A clamp holds the battery down in a rover's electronics box, whichever way up the rover is carried.

- Battery: 135 x 25 x 44 mm, 0.38 kg, soft-cased. It stands on a foam pad squeezed by 1 mm, and low fences hold its sides.
- Two posts, 8 mm across, stand 72.5 mm to each side of the battery's middle, level with its top. They take 2.9 mm tapping screws.
- The lid's ribs are 7 mm above the battery.
- Upside down, the battery's weight of 3.7 N hangs on the clamp, and the pad must not come loose.
- It comes off for each battery change.
- Five a year.

Stiffness decides this piece, not strength: if it bends by more than the pad's 1 mm squeeze, the battery rattles.

A plain nylon strip, 14 x 3 mm over the 145 mm between screws, would sag about 2.8 mm under 3.7 N. A rib along the top, 4 mm wide and 3 mm high, makes the section four times as stiff and brings that to 0.7 mm. The total height is 6 mm, 1 mm below the lid's ribs.

The rib is as long as the battery, 135 mm, and so ends short of the screw heads. The underside is flat, which suits a soft case. The strip is 154 mm long, with a 3.4 mm hole over each post. In PA12 it prints in one piece, and it is an insulator beside the battery's leads.

The model, in build123d:

```python
"""Battery bar."""

from build123d import *

CLEAR_M3 = 3.4
BATTERY = (135, 25, 44)
BATTERY_Y = 75
BATTERY_POST_X = 72.5
BATTERY_BAR = (154, 14, 3)
ON = (Align.CENTER, Align.CENTER, Align.MIN)
HANDS = (-1, 1)
BATTERY_POSTS = [(a * BATTERY_POST_X, BATTERY_Y) for a in HANDS]

with BuildPart() as bar:
    with BuildSketch():
        RectangleRounded(BATTERY_BAR[0], BATTERY_BAR[1], 4)
    extrude(amount=BATTERY_BAR[2])
    with Locations((0, 0, BATTERY_BAR[2])):
        Box(BATTERY[0], 4, 3, align=ON)  # rib
    with Locations(*[(x, 0) for x, _ in BATTERY_POSTS]):
        Hole(CLEAR_M3 / 2)

result = bar.part
```
